We need the piece that ties a hand-cranked ring roller to the bench. Take its centre as datum, with "long" running along the bench edge.

- Below: a flat bench with two M8 or M10 bolts on the long centre line. Allow for 20 mm washers and a socket 24 mm across.
- Above: a foot block, 50 mm wide and 102 mm long, centred. It has two M8 threads open to its underside, 22 mm either side of centre on the long centre line.
- Also above: two upright plates, 8 mm thick and 110 mm long, against the block's long sides. Their feet must stand in one plane.

The foot may cover 90 x 170 mm of bench. A 200 N pull on the crank rocks it with 34 N m about the long centre line and 72 N m across it. Scale falls on it. Quantity: 3,000 a year.

The base has to give two plates a common flat seat and stay under 90 x 170 mm. I use 8 mm S235 plate, laser cut to 80 x 150 mm with 8 mm corner radii, then drilled, countersunk and powder coated.

The bench holes are 10.5 mm, which takes either bolt, and 128 mm apart. Each lies 13 mm from the end of the foot block, where a socket needs 12, and 11 mm from the end of the base, where a washer needs 10.

The block is held by two M8 countersunk screws from below, so the underside stays flat on the bench. Their 18 mm, 90° sinks are 4.5 mm deep and leave 3.5 mm of plate under the heads; 5 mm plate would leave only 0.5 mm.

The 34 N m rocks the base over its long edge, 40 mm from the bolts. That is 0.85 kN shared by two bolts.

The model, in CadQuery:

```python
"""Base."""

import cadquery as cq

BASE_W, BASE_L, BASE_T, BASE_R = 80, 150, 8, 8
BENCH_HOLE, BENCH_PITCH = 10.5, 128  # for two M8 or M10 bolts with ISO 7089 washers
BASE_HOLE = 9
BASE_SINK = 18
BASE_PITCH = 44

result = (
    cq.Workplane("XY")
    .box(BASE_W, BASE_L, BASE_T, centered=(True, True, False))
    .edges("|Z")
    .fillet(BASE_R)
    .faces(">Z")
    .workplane(origin=(0, 0, 0))
    .rarray(1, BENCH_PITCH, 1, 2)
    .hole(BENCH_HOLE)
    .faces("<Z")
    .workplane(origin=(0, 0, 0))
    .rarray(1, BASE_PITCH, 1, 2)
    .cskHole(BASE_HOLE, BASE_SINK, 90)
)
```
